- Carries three air lines of 6 mm, tied into a 12.5 mm bundle, round the outside of a turning drum.
- Drum: 1,005 mm outside radius. Angles count from its top, positive toward the front.
- The bundle arrives over the drum's end at −35° and goes on to a valve box at 32.7°. It runs square to the drum's axis.
- At 25.5° it crosses a raised strip, 25 mm wide, midway between two nuts 50 mm apart. The part must end before this strip.
- The lines need a cable tie about every 125 mm. They hang upside down once a turn, at 1 rpm.
- Fruit juice, daily hosing and hot caustic wash.
- 20 a year.

Ties need something to go round, and the drum's wall must not be drilled, since it holds pressure. So the lines lie along the back of a narrow rail that is welded to the shell on edge.

The rail is an arc cut by laser from 5 mm stainless 304, then passivated after welding. Because the curve lies in the plane of the sheet, it needs no rolling. The foot has the shell's radius of 1,005 mm, and the back stands 12 mm higher, which keeps the lines off the shell.

It runs from −28° to 23°, about 895 mm along the foot, and stops some 30 mm before the raised strip. Eight holes of 8 mm, open at the foot, take the ties, 7° apart, which is 123 mm. Their centres lie only 2 mm above the shell, so 6 mm of metal remains between each hole and the back.

The model, in FreeCAD:

```python
"""Shell line rail. The hatch's air lines are tied along its back."""

import math
import FreeCAD as App
import Part
from FreeCAD import Vector

DRUM_R = 1000  # inside
WALL = 5
TIE_SLOT = (8, 4)
LINE_RAIL_T = 5
LINE_RAIL_H = 12
SHELL_TIES = range(-27, 23, 7)
SHELL_R = DRUM_R + WALL
X = Vector(1, 0, 0)


def pierce(shape, places, way, d, reach=30):
    """A hole through whatever lies within reach of each place."""
    holes = [Part.makeCylinder(d / 2, 2 * reach, place - way * reach, way) for place in places]
    return shape.cut(holes)


def polar(r, angle):
    return r * math.cos(math.radians(angle)), r * math.sin(math.radians(angle))


def round_drum(r, angle):
    """(y, z) from the drum's axis."""
    return polar(r, 90 + angle)


def drum_sector(radii, angles, x):
    """Face of part of a ring about the drum's axis."""
    middle = (angles[0] + angles[1]) / 2
    inner, outer = [
        [Vector(x, *round_drum(r, angle)) for angle in (angles[0], middle, angles[1])]
        for r in radii
    ]
    return Part.Face(Part.Wire([
        Part.Arc(*inner).toShape(),
        Part.LineSegment(inner[2], outer[2]).toShape(),
        Part.Arc(*outer).toShape(),
        Part.LineSegment(outer[0], inner[0]).toShape(),
    ]))


sector = drum_sector((SHELL_R, SHELL_R + LINE_RAIL_H), (SHELL_TIES[0] - 1, SHELL_TIES[-1] + 1), -LINE_RAIL_T / 2)
part = sector.extrude(X * LINE_RAIL_T)
part = pierce(part, [Vector(0, *round_drum(SHELL_R + 2, angle)) for angle in SHELL_TIES], X, TIE_SLOT[0])

result = part.removeSplitter()
Part.show(result)
```
